Each of the two lids over a roof-mounted drone dock swings outward about two hinge pins on one level axis, and when it is shut a gap remains between its shell and the deck's rim, which this part fills from inside the lid against rain and dust. Measured outward from the hinge axis and from mid-length, 202 to 222 mm above the hinge, the lid's inner wall leans in from +42 to +40 mm and its end walls taper from ±305 mm at −190 mm to ±294 mm at +12 mm, with bevelled corners between about (12, ±294) and (41, ±262); the deck's rim leans in from −19 mm and ±286 mm at the bottom to −20 mm and ±285 mm at the top, and a boss at each end closes the middle at −232 mm. A bought anti-pinch strip, 8 mm thick, 20 mm high and 540 mm long, must form the long face toward the rim and trips at 25 N; 200 sills are needed a year for −10 to +40 °C.

The gap is wide at the side and narrow at the ends, so no standard strip fits it. A C-shaped piece cut from 20 mm closed-cell foam sheet fills it in one part, without corner joints. It needs no tool, and water does not soak in.

The outer contour follows the lid's inside, bevels included, and is glued there. The foam is cut square, so the leaning wall squeezes it by about 1 mm at the top, and adhesive fills a gap of up to 1 mm at the bottom. The inner contour stands slightly proud of the deck's rim, so closing squeezes the foam by about 1 mm. More would load the lid's drive and could trip the strip.

When the lid opens, the long side moves straight away from the rim. The two end arms slide along it instead, which is another reason for the light squeeze. The arms run on to the bosses and seal the middle too.

A recess 8 mm deep and 540 mm long takes the anti-pinch strip, whose face then lies flush with the foam. The strip is 20 mm high, and that sets the sheet's thickness.

The part in FreeCAD (millimetres):

```python
"""Lid sill."""

import FreeCAD as App
import Part
from FreeCAD import Vector

DOCK_HALF = (250, 285)
BOSS_HALF = 38
LID_HINGE = (270, 205)

DX, DY = DOCK_HALF
LID_SILL, LID_SILL_T = [(-190, 305), (12, 294.5, 25), (41, 262.5, 25)], 20  # follows the inside of the lid


def prism(corners, z0, z1):
    """An upright prism on a polygon; a corner's third number is its own radius."""
    points = [Vector(c[0], c[1], z0) for c in corners]
    solid = Part.Face(Part.makePolygon(points + points[:1])).extrude(Vector(0, 0, z1 - z0))
    for radius in sorted({c[2] for c in corners if len(c) > 2}):
        middles = [Vector(c[0], c[1], (z0 + z1) / 2) for c in corners if c[2:] == (radius,)]
        edges = [e for e in solid.Edges if any(e.CenterOfMass.isEqual(m, 1e-3) for m in middles)]
        solid = solid.makeFillet(radius, edges)
    return solid


def make_lid_sill():
    """Closes the gap between the shut lid and the deck's rim, and is squeezed 1 against it.
    x runs outward from the hinge axis and y from mid-length; z = 0 is the sill's underside, 202 above the hinge."""
    split_line, side, end = BOSS_HALF - 1 - LID_HINGE[0], DX - 0.5 - LID_HINGE[0], DY - 0.5
    half = [(side, end, 8), (split_line, end), (split_line, LID_SILL[0][1]), *LID_SILL]
    sill = prism(half + [(c[0], -c[1], *c[2:]) for c in half[::-1]], 0, LID_SILL_T)
    return sill.cut(make_sill_edge())


def make_sill_edge():
    """Is the sill's face toward the deck's rim"""
    face = DX - 0.5 - LID_HINGE[0]
    return Part.makeBox(8, 2 * (DY - 15), LID_SILL_T, Vector(face, -(DY - 15), 0))


result = make_lid_sill()
Part.show(result)
```
